This part closes the front of a decorative side pod on a model rocket, in the air stream. The pod is a paper tube 13.8 mm outside with a 13.1 mm bore; its square front edge is the datum, and the part is glued into it. The tube is free inside for at least 20 mm, and there is room for 35 mm ahead. It sees only air drag and knocks on landing. Three go on each rocket, which makes 6,000 a year, and all must look alike and fit without sanding. Each should weigh no more than 1.5 g.

In solid cedar this cone would weigh about 1 g, the same as a plastic shell, so mass doesn't decide it. Likeness does: a mould repeats the curve and the fit 6,000 times, where turned wood would need checking and sanding. I mould it in HIPS.

The outside is an ogive that runs smoothly off the 13.8 mm tube and ends 26.5 mm ahead in a ball tip of 3 mm radius. A 6 mm shoulder, 12.9 mm in diameter at the step, enters the bore with 0.2 mm of play for glue, and the step seats on the tube's edge.

The shell is open behind, so one core draws out along the axis. Shoulder and bore have 0.6 degrees of draft. The wall is 0.8 mm towards the tip and thickens to 1.4 mm just ahead of the step, where the bore runs straight.

The model, in FreeCAD:

```python
"""Pod cone."""

import math
import FreeCAD as App
import Part
from FreeCAD import Vector

SHOULDER_PLAY = 0.2  # on a moulded shoulder in its tube
POD_D = 13.8
POD_BORE = 13.1
POD_CONE_L, POD_CONE_TIP = 26.5, 3
WALL = 0.8
SHOULDER_WALL = 0.85
DRAFT = 0.6
POD_SHOULDER_L = 6
SLOPE = math.tan(math.radians(DRAFT))


def ogive(d, length, tip, shoulder):
    """A tangent ogive with a ball tip, on a shoulder whose half section runs from z = 0 down to the axis."""
    flank = ((length - tip) ** 2 + (d / 2) ** 2 - tip**2) / (d - 2 * tip)
    slope = math.asin((length - tip) / (flank - tip))
    blend = Vector(tip * math.cos(slope), 0, flank * math.sin(slope))
    tip_angle = (math.pi / 2 + slope) / 2
    tip_mid = Vector(tip * math.cos(tip_angle), 0, length - tip + tip * math.sin(tip_angle))
    flank_mid = Vector(d / 2 - flank + flank * math.cos(slope / 2), 0, flank * math.sin(slope / 2))
    points = [Vector(x, 0, z) for x, z in [(d / 2, 0), *shoulder, (0, length)]]
    edges = Part.makePolygon(points).Edges
    edges.append(Part.Arc(points[-1], tip_mid, blend).toShape())
    edges.append(Part.Arc(blend, flank_mid, points[0]).toShape())
    return Part.Face(Part.Wire(edges)).revolve(Vector(0, 0, 0), Vector(0, 0, 1), 360)


d = POD_D
bore = POD_BORE
length = POD_CONE_L
tip = POD_CONE_TIP
shoulder_l = POD_SHOULDER_L

seat, end = (bore - SHOULDER_PLAY) / 2, -shoulder_l
edge = seat - shoulder_l * SLOPE
mouth, depth = edge - SHOULDER_WALL, shoulder_l + length
core = Part.makeCone(mouth, mouth - depth * SLOPE, depth, Vector(0, 0, end))
room = ogive(
    d - 2 * WALL, length - WALL, tip - WALL, [(d / 2 - WALL, end), (0, end)]
).common(core)

result = ogive(d, length, tip, [(seat, 0), (edge, end), (0, end)]).cut(room)
Part.show(result)
```
